Wiring enclosure on top of a wash-down motor. Datum: centre of the motor's plinth, z = 0 at its faced top.

- Plinth: bare aluminium posts with M4 threads at (±29.5, ±28); a 1 mm sheet gasket round them, 83 x 81 outside, to be squeezed to 0.8.
- Inside: a terminal board 68 x 34 whose studs reach z = 26.5, with 8 mm of air round the studs. Its leads come up through the plinth. Beside it, also within the floor's opening, stand a terminal strip 20 x 11 and 10 high, centred at (-7, -27), and the M4 earth screw at (0, 27).
- Cables: M20 x 1.5 glands, 24 across flats, two on each of the ±x sides. The installer opens only those he needs.
- Lid: 103 mm square, four M4 screws at (±46.5, ±46.5), reaching 8 mm in.
- The box must be earthed through its mounting.
- IP55, hosed daily.
- 20,000 a year.

Unused cable entries must stay tight without extra plugs, so each M20 hole is cast and tapped blind. A skin about 1.3 mm thick closes it until the installer knocks it out. A slide forms each pair.

- The material is aluminium A380, die cast and painted, with walls of 2.5 mm and a 3 mm floor with a large opening round the terminals.
- Each gland has a flat seat 28.5 mm across, as a 24 mm hexagon measures 27.7 over its corners. The thread is 8 mm deep and runs from a boss outside the wall into one inside it; pockets from below thin the inner bosses.
- Four bare feet, 9 mm across, stand 0.8 mm below the floor on the plinth's posts. They stop the gasket at 20 % squeeze and carry the earth contact.
- The body is an octagon. Its cut corners leave room for the lid's screws outside the sealed space, in threads that run right through the 7.5 mm deep lugs.
- Two 5 mm holes take rubber plugs.

The part in FreeCAD (millimetres):

```python
"""Terminal box. z = 0 is the underside of its floor, 0.8 above the plinth's top."""

from math import atan2, degrees, radians, sqrt, tan
import FreeCAD as App
import Part
from FreeCAD import Vector

DRAFT = 1.5  # draft of the die castings
PLINTH_L = 80
BOX_HALF, BOX_CHAMFER, BOX_H, BOX_WALL, BOX_FLOOR, LID_HALF, LID_SCREW = 45.5, 9, 38, 2.5, 3, 51.5, 46.5
ENTRY_X = 52.5
ENTRY_Y = 19.5
ENTRY_Z = 18.5
ENTRY_R = 18.5
ENTRY_SEAT_R, ENTRY_SEAT, ENTRY_THREAD, ENTRY_IN = 14.25, 2, 8, 39.2  # one seat, wide enough for a stock gland of 24 across flats, and its thread
ENTRY_D, ENTRY_PITCH = 20, 1.5  # the fine thread of the cable glands
FRONT_PLUG_Z, SIDE_PLUG_Z, PLUG_HOLE = 16.5, 31, 5
GASKET_SET = 0.8
BOX_SCREW = (29.5, 28)
BOX_FOOT_R = 4.5
BOTH = (-1, 1)


def corners(a, b):
    return [(i * a, j * b) for i in BOTH for j in BOTH]


def outline(points, radius, z):
    """A wire that runs at a distance of radius around counterclockwise points."""
    arcs = []
    for i, (x, y) in enumerate(points):
        x0, y0 = points[i - 1]
        x1, y1 = points[(i + 1) % len(points)]
        start = degrees(atan2(y - y0, x - x0)) - 90
        end = degrees(atan2(y1 - y, x1 - x)) - 90
        arcs.append(Part.makeCircle(
            radius, Vector(x, y, z), Vector(0, 0, 1), start, start + (end - start) % 360
        ))
    edges = []
    for arc, following in zip(arcs, arcs[1:] + arcs[:1]):
        edges += [arc, Part.makeLine(arc.Vertexes[-1].Point, following.Vertexes[0].Point)]
    return Part.Wire(edges)


def drafted(points, radius, z, height, draft=DRAFT):
    """A solid from the outline at z, narrowing towards z + height."""
    end_radius = radius - abs(height) * tan(radians(draft))
    return Part.makeLoft(
        [outline(points, radius, z), outline(points, end_radius, z + height)], True, True
    )


def octagon(half, cut, radius=2):
    """A square with chamfered corners, rounded where they meet the sides, as points and radius."""
    h = half - radius
    c = h - (cut - (2 - sqrt(2)) * radius)
    points = [(h, c), (c, h), (-c, h), (-h, c), (-h, -c), (-c, -h), (c, -h), (h, -c)]
    return points, radius


def block(length, width, height, crown, edge):
    """A drafted block with its top at the origin; crown rounds the two top edges that run along x."""
    grow = 2 * height * tan(radians(DRAFT))
    x, y = length / 2, width / 2
    solid = Part.makeWedge(
        -x - grow / 2, -height, -y - grow / 2, -y, -x,
        x + grow / 2, 0, y + grow / 2, y, x,
    ).rotated(Vector(0, 0, 0), Vector(1, 0, 0), 90)
    solid = solid.makeFillet(crown, [
        e for e in solid.Edges
        if e.CenterOfMass.z > -0.01 and abs(e.CenterOfMass.y) > width / 4
    ])
    return solid.makeFillet(edge, [
        e for e in solid.Edges
        if abs(e.CenterOfMass.x) > length / 4 and e.CenterOfMass.z > 0.1 - height
    ])


box = drafted(*octagon(BOX_HALF + 1, BOX_CHAMFER + 0.5, 3), BOX_H, -BOX_H)
flange_half = LID_HALF - 0.3
flange = Part.makeBox(
    2 * flange_half, 2 * flange_half, 3, Vector(-flange_half, -flange_half, BOX_H - 3)
)
flange = flange.makeFillet(4.5, [
    e for e in flange.Edges if abs(e.Vertexes[0].Z - e.Vertexes[1].Z) > 1
])
h = 15 / 2 - 4.5
lug = drafted([(h, h), (-h, h), (-h, -h), (h, -h)], 4.5, BOX_H, -7.5)
lugs = [lug.translated(Vector(x, y, 0)) for x, y in corners(LID_HALF - 7.8, LID_HALF - 7.8)]
box = box.fuse(flange).multiFuse(lugs)

# Two entries a side, tapped M20 x 1.5 for EN 62444 glands, each shut by a skin that is knocked out
r = ENTRY_R - 0.3
for s in BOTH:
    x = s * (BOX_HALF - 1.5)
    p1 = Vector(x, -ENTRY_Y - ENTRY_R - 0.2, BOX_H)
    p2 = Vector(x, -ENTRY_Y - r, ENTRY_Z)
    p3 = Vector(x, -ENTRY_Y + r, ENTRY_Z)
    p4 = Vector(x, ENTRY_Y - r, ENTRY_Z)
    p5 = Vector(x, ENTRY_Y + r, ENTRY_Z)
    p6 = Vector(x, ENTRY_Y + ENTRY_R + 0.2, BOX_H)
    profile = Part.Wire([
        Part.makeLine(p1, p2),
        Part.Arc(p2, Vector(x, -ENTRY_Y, ENTRY_Z - r), p3).toShape(),
        Part.makeLine(p3, p4),
        Part.Arc(p4, Vector(x, ENTRY_Y, ENTRY_Z - r), p5).toShape(),
        Part.makeLine(p5, p6),
        Part.makeLine(p6, p1),
    ])
    boss = Part.Face(profile).extrude(Vector(s * (ENTRY_X - BOX_HALF + 1.5), 0, 0))
    box = box.fuse(boss)

box = box.cut(
    drafted(*octagon(BOX_HALF + 1 - BOX_WALL, BOX_CHAMFER - 0.5, 2.5), BOX_H, BOX_FLOOR - BOX_H)
)
opening = outline(*octagon(PLINTH_L / 2 - 3.5, 23), 0)
box = box.cut(Part.Face(opening).extrude(Vector(0, 0, BOX_FLOOR)))

inner_boss = block(6.4, 23.4, ENTRY_Z + 11, 11.2, 1)
for x, y in corners(ENTRY_IN + 3.2, ENTRY_Y):
    box = box.fuse(inner_boss.translated(Vector(x, y, ENTRY_Z + 12.5)))

# core out the inner bosses from below
h = (19 - 2.5) / 2
pocket = drafted([(0, -h), (0, h)], 2.5 / 2, 0, 5.5, 2)
for x, y in corners(ENTRY_IN + 3, ENTRY_Y):
    box = box.cut(pocket.translated(Vector(x, y, 0)))

# Bare feet stand on the plinth's posts: they set the gasket's squeeze and earth the box
foot_h = GASKET_SET + 1
feet = [
    Part.makeCone(
        BOX_FOOT_R, BOX_FOOT_R + foot_h * tan(radians(DRAFT)), foot_h, Vector(x, y, -GASKET_SET)
    )
    for x, y in corners(*BOX_SCREW)
]
box = box.multiFuse(feet)

# Seat, thread and tapping drill of the entries
drill_r = round(ENTRY_D - ENTRY_PITCH + 0.01, 1) / 2
drill_depth = round(ENTRY_THREAD + 1.5 * ENTRY_PITCH + 0.1, 1)
for y in (-ENTRY_Y, ENTRY_Y):
    profile = Part.makePolygon([Vector(*p) for p in [
        (0, 0),
        (0, ENTRY_SEAT_R + 0.2),
        (-ENTRY_SEAT, ENTRY_SEAT_R),
        (-ENTRY_SEAT, ENTRY_D / 2),
        (-ENTRY_SEAT - ENTRY_THREAD, ENTRY_D / 2),
        (-ENTRY_SEAT - ENTRY_THREAD, drill_r),
        (-ENTRY_SEAT - drill_depth, drill_r),
        (-ENTRY_SEAT - drill_depth, 0),
        (0, 0),
    ]])
    entry = Part.Face(profile).revolve(Vector(0, 0, 0), Vector(1, 0, 0), 360)
    entry = entry.translated(Vector(ENTRY_X, y, ENTRY_Z))
    box = box.cut(entry).cut(entry.rotated(Vector(0, 0, 0), Vector(0, 0, 1), 180))

# Screw holes of the lid and the box, and the plug holes
lid_holes = [
    Part.makeCylinder(4 / 2, 9.5, Vector(x, y, BOX_H - 9.5))
    for x, y in corners(LID_SCREW, LID_SCREW)
]
box_holes = [
    Part.makeCylinder(4.5 / 2, BOX_FLOOR + GASKET_SET, Vector(x, y, -GASKET_SET))
    for x, y in corners(*BOX_SCREW)
]
front_plug = Part.makeCylinder(
    PLUG_HOLE / 2, 4, Vector(0, -BOX_HALF - 0.6, FRONT_PLUG_Z), Vector(0, 1, 0)
)
side_plug = Part.makeCylinder(
    PLUG_HOLE / 2, 10, Vector(-ENTRY_X, 0, SIDE_PLUG_Z), Vector(1, 0, 0)
)
for hole in lid_holes + box_holes + [front_plug, side_plug]:
    box = box.cut(hole)

result = box.removeSplitter()
Part.show(result)
```
